- The moving block of a rope-driven robot arm joint: it pivots in a fork and carries an arm tube that turns square to that pivot. Datum: where both axes cross; z runs down the arm, y along the pivot.
- Fork: cheeks at y ±21.3; 12 mm journals end at y ±13. Range -60 to 120 degrees, positive from z toward x, stopped in cheek tracks 2.5 mm deep, radius 16.6 to 22.4, which end 98.2 degrees either side of z.
- Tube: 20 mm spindle through the centre, shoulder at z 33.3, turning ±90 degrees.
- On the spindle, a pulley 30 x 13 at z -22 to -9. A screw head in its rim, 5.5 mm across at z -17.5 and reaching 17.7 mm from the axis, can serve as a stop. Its rope runs at z -12.2 and radius 13.3. Its two sheaths end in 6 mm ferrules in this part.
- Pivot ropes: 1.6 mm, at y ±18.7 and radius 22.8, ending in 8 x 8 mm nipples; 460 N at peak.
- Magnet ring round the pivot, 18 x 26 x 3 mm.
- Dry, no greasing. Four a year.

Two crossing bearings, two rope anchors and two end stops must fit in a block between cheeks 42.6 mm apart. Milling its leaning grooves and inner tracks would take many set-ups, so at four a year I have it sintered in PA12.

The barrel is 56 mm across and 42 wide. Seats of 14 and 23 mm are reamed for dry polymer bushes. The tube's bushes stand 31.7 mm apart between centres, to resist tilting. The inner one passes the journals' ends with 1.5 mm to spare.

Each pivot rope lies on a 44 mm groove floor. Its last stretch leans inward, where there is enough material behind the nipple. There 460 N on about 31 mm2 is 15 MPa, which the nylon can bear.

Lugs 2.5 mm high stop the pivot. A track for the pulley's screw head stops the roll. Both faces have a magnet seat, so one piece serves either hand.

The part in build123d (millimetres):

```python
"""Joint swivel."""

import math
from build123d import *

X, Y, Z, ORIGIN = Vector(1, 0, 0), Vector(0, 1, 0), Vector(0, 0, 1), (0, 0, 0)
BOTH, CUT = (-1, 1), Mode.SUBTRACT
ROPE = 1.6
NIPPLE_L = 8
LARGE_NIPPLE = 8
BARREL_D, BARREL_W, BARREL_CORE, BARREL_GROOVE, NECK_D, NECK_L = 56, 42, 44, 18.7, 32, 33
LUG_R, LUG_H, LUG_ANGLE = (17, 22), 2.5, 16  # the pivot's end stops
JOURNAL = 12
SENSOR_AT = (0, 13)
MAGNET_BORE, MAGNET_D, MAGNET_T = 18, 2 * SENSOR_AT[1], 3  # the ring's rim runs under the Hall sensor
SPINDLE_D = 20
ROLL_D, ROLL_CORE, ROLL_W, ROLL_Z, ROLL_LANE, ROLL_SCREW, ROLL_FLAT = 30, 25, 13, -22, -12.2, -17.5, 14.7
END_PLAY = 0.3
PIVOT_BUSH_L = 8
ROLL_BUSH_L = 10
GROOVE_W, GROOVE_ARC, GROOVE_END, ANCHOR_LEAN, ANCHOR_ARC = 2.2, 270, 30, 14, 40  # a pivot rope's groove, and its last stretch to the nipple
PIVOT_R, ROLL_R = (BARREL_CORE + ROPE) / 2, (ROLL_CORE + ROPE) / 2
FERRULE_D = 6
FERRULE_L = 8
ROLL_SEAT = 14
ROLL_LEAN = 15
PIVOT_RANGE = (-60, 120)
ROLL_RANGE = (-90, 90)


def frame(at, z=Z, x=None):
    return Location(Plane(at, x_dir=x, z_dir=z))


def spot(place, at=ORIGIN):
    return (place * Pos(*at)).position


def facing(place, way=Z):
    return spot(place, way) - place.position


def polar(r, degrees, *z):
    return (r * math.cos(math.radians(degrees)), r * math.sin(math.radians(degrees)), *z)


def block(x, y, z, mode=Mode.ADD):
    """A box between pairs of coordinates; a single number is a width about zero."""
    spans = [sorted(v) if isinstance(v, tuple) else (-v / 2, v / 2) for v in (x, y, z)]
    with Locations(tuple(a for a, b in spans)):
        Box(*(b - a for a, b in spans), align=Align.MIN, mode=mode)


def rods(spots, along, d, length, mode=Mode.ADD):
    with Locations(*[frame(at, along) for at in spots]):
        Cylinder(d / 2, length, align=(Align.CENTER, Align.CENTER, Align.MIN), mode=mode)


def sector(plane, radii, angles, length, mode=Mode.ADD):
    with BuildSketch(plane) as outline:
        with BuildLine():
            for r in radii:
                ThreePointArc(*[polar(r, a) for a in (angles[0], sum(angles) / 2, angles[1])])
            for a in angles:
                Line(*[polar(r, a) for r in radii])
        make_face()
    extrude(outline.sketch, length, dir=plane.z_dir, mode=mode)


def holes(spots, along, d, depth, **more):
    return [dict(at=tuple(at), along=tuple(along), d=d, depth=depth, **more) for at in spots]


def reamed(spots, along, d, depth, through=True):
    return holes(spots, along, round(d - 0.2, 1), depth, ream=d, countersink=round(d + 0.6, 1), through=through)


def drill(table):
    tools = []
    for hole in table:
        plane = Plane(hole["at"], z_dir=hole["along"])
        tools.append(Solid.make_cylinder(hole.get("ream", hole["d"]) / 2, hole["depth"], plane))
        if "tap" in hole:
            tools.append(Solid.make_cylinder(hole["tap"] / 2, hole["tap_depth"], plane))
        if "countersink" in hole:
            tools.append(Solid.make_cone(hole["countersink"] / 2, 0, hole["countersink"] / 2, plane))
        if "point" in hole:
            tools.append(Solid.make_cone(hole["d"] / 2, 0, 0.3 * hole["d"], plane.offset(hole["depth"])))
    add(tools, mode=CUT)


ROLL_POCKET = ROLL_Z + ROLL_W + END_PLAY
SWIVEL_HOLES = [hole for s, z in zip(BOTH, (ROLL_POCKET, NECK_L)) for hole in reamed([(0, 0, z)], -s * Z, SPINDLE_D + 3, ROLL_BUSH_L + 0.5, through=False)
                + reamed([(0, s * BARREL_W / 2, 0)], -s * Y, JOURNAL + 2, PIVOT_BUSH_L + 0.5, through=False)]


def roll_seat(e):
    """The nose of a roll rope's ferrule in the swivel; the two lean together, and so their sheaths pass the fork's window."""
    way = Vector(polar(1, e * ROLL_LEAN, 0))
    return frame(Vector(polar(ROLL_R, e * (90 + ROLL_LEAN), ROLL_LANE)) - way * ROLL_SEAT, way)


def ferrule_seat(seat):
    at, way = seat.position, seat.z_axis.direction
    rods([at], -way, FERRULE_D + 0.1, 2 * FERRULE_L + 1.5, CUT)
    rods([at], way, ROPE + 0.8, ROLL_SEAT, CUT)


def cheek_plane(y):
    """Angles on it count as the joint's bend does."""
    return Plane((0, y, 0), x_dir=Z, z_dir=Y)


BARREL = frame(ORIGIN, Y, Z)  # its angles too count as the bend does


def anchor_way(e):
    """The last stretch of a pivot rope's groove leans inward, to where the barrel has room for the nipple."""
    return BARREL * Pos(0, 0, e * BARREL_GROOVE) * Rot(0, 0, -e * GROOVE_END) * Rot(ANCHOR_LEAN, 0, 0)


def nipple_seat(e):
    """At the end of that stretch; z runs on along the rope, and x points outward."""
    return anchor_way(e) * Rot(0, 0, -e * ANCHOR_ARC) * frame((PIVOT_R, 0, 0), -e * Y, X)


with BuildPart() as swivel:
    rods([(0, -BARREL_W / 2, 0)], Y, BARREL_D, BARREL_W)
    for s in BOTH:  # on each side a rope's groove, the pocket of its nipple, a magnet's seat and a stop
        start, half = facing(anchor_way(s), X), GROOVE_W / 2
        with BuildSketch(Plane(ORIGIN, x_dir=start, z_dir=start.cross(Y))):
            groove = [(BARREL_CORE / 2, -half), (BARREL_D / 2 + 1, -2.5), (BARREL_D / 2 + 1, half), (BARREL_CORE / 2, half)]
            Polygon(*[(r, s * (BARREL_GROOVE + y)) for r, y in groove[::s]], align=None)
        revolve(axis=Axis(ORIGIN, s * Y), revolution_arc=GROOVE_ARC, mode=CUT)
        sector(Plane(anchor_way(s)).offset(-half), (BARREL_CORE / 2 - 0.1, BARREL_D), (s * 1, -s * (ANCHOR_ARC + 1)), GROOVE_W, CUT)
        with BuildSketch(Plane(nipple_seat(s))):
            SlotCenterPoint((LARGE_NIPPLE, 0), (0, 0), LARGE_NIPPLE + 0.3)
        extrude(amount=NIPPLE_L + 0.5, mode=CUT)
        with BuildSketch(Plane.XY):
            with Locations(((MAGNET_D + MAGNET_BORE) / 4, s * BARREL_W / 2)):
                Rectangle((MAGNET_D - MAGNET_BORE) / 2 + 0.2, 2 * MAGNET_T)
        revolve(axis=Axis.Y, mode=CUT)
        sector(cheek_plane(s * BARREL_W / 2), LUG_R, [(t * LUG_ANGLE - sum(PIVOT_RANGE)) / 2 for t in BOTH], s * LUG_H)
    rods([ORIGIN], Z, NECK_D, NECK_L)
    rods([(0, 0, ROLL_POCKET)], -Z, ROLL_D + 1, BARREL_D, CUT)
    rods([(0, 0, ROLL_POCKET)], Z, SPINDLE_D + 1, NECK_L - ROLL_POCKET, CUT)
    rods([(0, -BARREL_W / 2, 0)], Y, JOURNAL + 0.6, BARREL_W, CUT)
    block((0, BARREL_D), 25, (ROLL_SCREW - 4, ROLL_SCREW + 4), CUT)  # to the roll pulley's screw
    sector(Plane.XY.offset(ROLL_SCREW - 3), (ROLL_D / 2, ROLL_FLAT + 3.5), ROLL_RANGE, 6, CUT)  # its head runs in this track, whose ends stop the roll
    for s in BOTH:
        rods([(0.2, 0, ROLL_SCREW)], s * Y, 6, ROLL_FLAT + 3.3, CUT)
        ferrule_seat(roll_seat(s))
    drill(SWIVEL_HOLES)

result = swivel.part
```
